The switch room of an outdoor switchgear house is served through its end wall. Design the removable panel that closes it. Origin: the house's front corner at ground level, x inward from the end face, y to the rear.

- Front edge: a fixed flange at y = 470, 40 deep, with two 12 mm pins at x = 25, z = 400 and 1500, standing 22 to the rear.
- Rear edge: a post with its rear face at y = 1978 and M10 threads at x = 23, z = 250, 1200 and 2150.
- Top: the gable hangs outside the end face down to z = 2312. An inner rail starts at z = 2280; it ends at y = 1928, in front of the post, whose top is at z = 2280. The roof's rear rim has its inner face at y = 1981 and ends at z = 2294.
- Foot: the floor's top is at 105; the base below is set in 4 mm.

Rain must stay out. With the bolts out, the panel must come away without touching the roof, hung from shackles in a sling. Forty a year.

This opening is about 1.5 × 2.2 m. In 3.04 mm mild steel the panel weighs 3.5 m² × 3.04 mm × 7850 kg/m³ = 84 kg, so it must hang on something before any bolt is in. It is laser cut and bent, gets two welded lugs and is painted.

The front flange has two 13 mm holes that slip over the pins. The rear flange wraps the post and takes two M10 bolts and, lowest, an M10 stud with a nut. The top edge, at z = 2324, tucks 12 mm behind the gable and sheds rain.

The pins alone don't hold the panel. Its weight acts 0.75 m behind them and tips the rear edge down with 84 kg × 9.81 × 0.75 m = 620 N·m; friction on the upper pin, 1.38 m above the flange's foot, resists with about 0.2 × 824 N × 1.38 m = 230 N·m. So the lowest fixing is a stud, locked in the post's thread and standing 22 mm to the rear, on which the rear flange rests.

To remove it, one slides it back 23 mm off pins and stud, lowers it 14 mm and takes it away. Three sizes follow from that path. The flanges start 15 mm above the floor, which leaves 1 mm after the drop. The tucked edge then stands 2 mm below the gable. That edge also stops at y = 1957, so it stays 1 mm short of the roof's rim when slid back.

This leaves a hole 24 mm wide and 30 mm high under the gable, over the post, which lets in rain and a finger. So the house's designer is asked for a 3 mm plate there, 50 × 50 mm, seal-welded between the rail's end and y = 1978, on top of the post and ground flush with the rail's outer face, over which the panel slides. What stays open is a 3 mm gap behind the gable, which faces down.

Shackle holes in the flanges would serve only once the panel is out: in place, the front one would lie against the fixed flange and the rear one against the post, and nothing would carry the 84 kg on its way off the pins. So the outer face has two welded lugs of 6 mm steel, 80 mm high, at y = 925 and 1525, one each side of the centre of mass. Their 14 mm holes lie at z = 2230, 35 mm out from the face, so that the sling passes outside the gable. It is drawn taut before nut and bolts come out, and stays taut until they are in again. The weight acts 37 mm inside the holes, so the freed foot pushes outward with 824 N × 0.037 m / 2.14 m = 14 N, which a hand holds.

CAD program (OpenSCAD, mm):

```openscad
// End panel. The cover of the switch's room. With its nut and two screws out it slides back off the seam's pins, and sinks from under the gable.

$fn = 96;

T = 3.04;  // 11 gauge sheet, bent with an inside radius of one thickness
BEND = 2 * T;  // what a square bend takes from the outside of a corner
NOTCH = BEND + 2;  // the corner notches reach past the bend
EDGE_BREAK = 0.25;  // on pieces too large to tumble, cut edges that a hand meets are sanded off before the coat
DEPTH = 1981;
BASE_H = 102;
FLOOR = BASE_H + T;
WALL_FOOT = 92;
WALL_TOP = 2330;
SEAM_Y = 470;
SEAM_FLANGE = 40;
EAVE = 50;
FLANGE_TOP = WALL_TOP - EAVE;
ROOF_RIM = 2312;
COVER_EDGE = 15;
COVER_GAP = 1;
COVER_BOLT_Z = [250, 1200, 2150];
// the end panel tucks under the gable, sits on two pins in the seam and is bolted to the corner post
END_TUCK = 12;
END_DROP = 14;
SEAM_PIN = [12, 22];
END_SCREW = 10;
SEAM_PINS = [for (z = [400, 1500]) [SEAM_FLANGE - COVER_EDGE, SEAM_Y, z]];
// welded lugs for a sling's shackles; their holes lie so far out that the sling passes outside the gable
LUG_T = 6;
LUG_H = 80;
LUG_OUT = 35;
LUG_END = 20;  // radius round the hole
LUG_HOLE = 14;
LUGS = [for (y = [925, 1525]) [0, y, 2230]];  // one each side of the centre of mass

rear = DEPTH - NOTCH;
top = ROOF_RIM + END_TUCK;
low = FLOOR + END_DROP + 1;
high = FLANGE_TOP - 1;
back = DEPTH - SEAM_PIN[1] - 2;
eps = 0.01;

// Flat sheet on the plane x = 0; y0, y1, z0 and z1 are the edge breaks of its four sides.
module leaf(ys, zs, y0 = EDGE_BREAK, y1 = EDGE_BREAK, z0 = EDGE_BREAK, z1 = EDGE_BREAK) {
    width = ys[1] - ys[0];
    height = zs[1] - zs[0];
    hull() {
        translate([EDGE_BREAK, ys[0], zs[0]])
            cube([T - 2 * EDGE_BREAK, width, height]);
        translate([0, ys[0] + y0, zs[0] + z0])
            cube([T, width - y0 - y1, height - z0 - z1]);
    }
}

// Bent sheet with its outside corner on the z axis and a flange along x.
module fold(flange) {
    leaf([BEND - eps, 2 * BEND], [low, high], y0 = 0, y1 = 0);
    mirror([1, -1, 0])
        leaf([BEND - eps, flange], [low, high], y0 = 0);
    translate([BEND, BEND, 0])
        rotate([0, 0, 180])
            rotate_extrude(angle = 90)
                hull() {
                    translate([T, low + EDGE_BREAK])
                        square([T, high - low - 2 * EDGE_BREAK]);
                    translate([T + EDGE_BREAK, low])
                        square([T - 2 * EDGE_BREAK, high - low]);
                }
}

// Lug on the outer face, level with its hole; its foot reaches into the sheet, so that the two are one solid.
module lug() {
    rotate([90, 0, 0])
        linear_extrude(height = LUG_T, center = true)
            difference() {
                hull() {
                    translate([0, -LUG_H / 2])
                        square([T / 2, LUG_H]);
                    translate([-LUG_OUT, 0])
                        circle(r = LUG_END);
                }
                translate([-LUG_OUT, 0])
                    circle(d = LUG_HOLE);
            }
}

// Holes through a flange, from its face at the lower y.
module holes(d, points) {
    for (p = points)
        translate(p - [0, eps, 0])
            rotate([-90, 0, 0])
                cylinder(d = d, h = T + 2 * eps);
}

difference() {
    union() {
        // foot, with the notch under the seam's flange
        leaf([SEAM_Y, rear], [WALL_FOOT, low - T]);
        leaf([SEAM_Y + NOTCH, rear], [WALL_FOOT, low + NOTCH], y0 = 0, z1 = 0);

        // wall between the flanges
        leaf([SEAM_Y + NOTCH, rear], [low + BEND, high + T], y0 = 0, y1 = 0, z0 = 0);

        // tuck under the gable
        leaf([SEAM_Y + NOTCH, back], [high, top], y0 = 0, z0 = 0);
        leaf([SEAM_Y, back], [high + T, top]);

        translate([0, SEAM_Y, 0])
            fold(SEAM_FLANGE);
        translate([0, DEPTH, 0])
            mirror([0, 1, 0])
                fold(SEAM_FLANGE - COVER_GAP);  // lies on the corner post

        for (p = LUGS)
            translate(p)
                lug();
    }
    holes(SEAM_PIN[0] + 1, SEAM_PINS);
    holes(END_SCREW + 2.5, [for (z = COVER_BOLT_Z) [SEAM_FLANGE / 2 + T, DEPTH - T, z]]);  // the lowest rests on a stud in the post
}
```
